Between the winding and the steel core of a 380 V servo motor lies a liner, one in each slot, which must leave at least 4 mm of surface path from wire to iron at the core's ends. The core is 56 mm long; measured from the motor's axis, a slot is 15.1 mm wide at radius 55.25, 24.8 mm wide at 73.3, and closes in a shallow peak at 76.6, with 0.8 mm corner radii and a 3 mm mouth toward the axis through which a needle lays the wire. Insulators' cheeks begin 4 mm beyond each end of the core, the winding may reach 148 °C and is varnished afterwards, and 120,000 liners are used a year. After winding, a flat PET wedge, 13 mm wide and 0.5 mm thick, is pushed in along the slot between the liner's lips and the wire.

Thin sheet loses the least room for copper, so this is 0.25 mm PET laminate of class F, good for 155 °C. It is die cut flat and folded five times, once at each corner of the slot and once at the peak, so that it lies against the iron all round.

The lips stop 3.5 mm apart. That is wider than the 3 mm mouth, which keeps their edges out of the needle's way, but it leaves 0.25 mm of each tooth tip bare. The wedge covers that strip and laps each lip by (13 - 3.5) / 2 = 4.75 mm, so that the surface path there is over 4 mm too.

The liner is 63.8 mm long, with a tolerance of +0.1 and 0, and stands 3.9 mm out at both ends when centred. It leaves 0.1 mm to the insulators' cheeks, which reach over parts of its ends and keep the liner from sliding out. Until it is varnished it can slide by that 0.1 mm, but lying against one cheek it still stands 3.8 mm out at the other end, where the path to the iron over its edge and thickness is 3.8 + 0.25 = 4.05 mm. A liner of 63.6 mm could slide by 0.2 mm, and the path would then be only 3.6 + 0.25 = 3.85 mm, 0.15 mm too short. The longest liner, 63.9 mm, still fits between the cheeks, which are 56 + 2 x 4 = 64 mm apart.

The model, in CadQuery:

```python
"""Slot liner."""

import math
import cadquery as cq

TEETH, SHEET, SHEETS = 12, 0.5, 112
STACK = SHEETS * SHEET
TOOTH_WIDTH = 14
TIP_Y = 55.25
YOKE_Y = 74
SLOT_R = 0.8
FILM, LINER_GAP, LINER_OVER = 0.25, 3.5, 3.9  # the liners stand out of the stack, for 4 of creepage to the iron even when one lies against a cheek
HALF_PITCH = 180 / TEETH


def tan(degrees):
    return math.tan(math.radians(degrees))


def turned(point, degrees):
    c, s = math.cos(math.radians(degrees)), math.sin(math.radians(degrees))
    return (point[0] * c - point[1] * s, point[0] * s + point[1] * c)


def slot_corners():
    """One side of a slot that lies along y: the tooth's tip, the tooth's root, and the middle of the yoke."""
    tip = (TIP_Y * tan(HALF_PITCH) - TOOTH_WIDTH / 2 / math.cos(math.radians(HALF_PITCH)), TIP_Y)
    return [tip, turned((-TOOTH_WIDTH / 2, YOKE_Y), -HALF_PITCH), (0, YOKE_Y / math.cos(math.radians(HALF_PITCH)))]


corners = slot_corners()
length = STACK + 2 * LINER_OVER

liner = (
    cq.Workplane("XY")
    .polyline(corners + [(-x, y) for x, y in corners[-2::-1]])
    .close()
    .extrude(length)
    .edges("|Z")
    .fillet(SLOT_R)
    .faces("|Z")
    .shell(-FILM)
    .cut(cq.Workplane("XY").box(LINER_GAP, TIP_Y + 1, length, centered=(True, False, False)))
)

result = liner
```
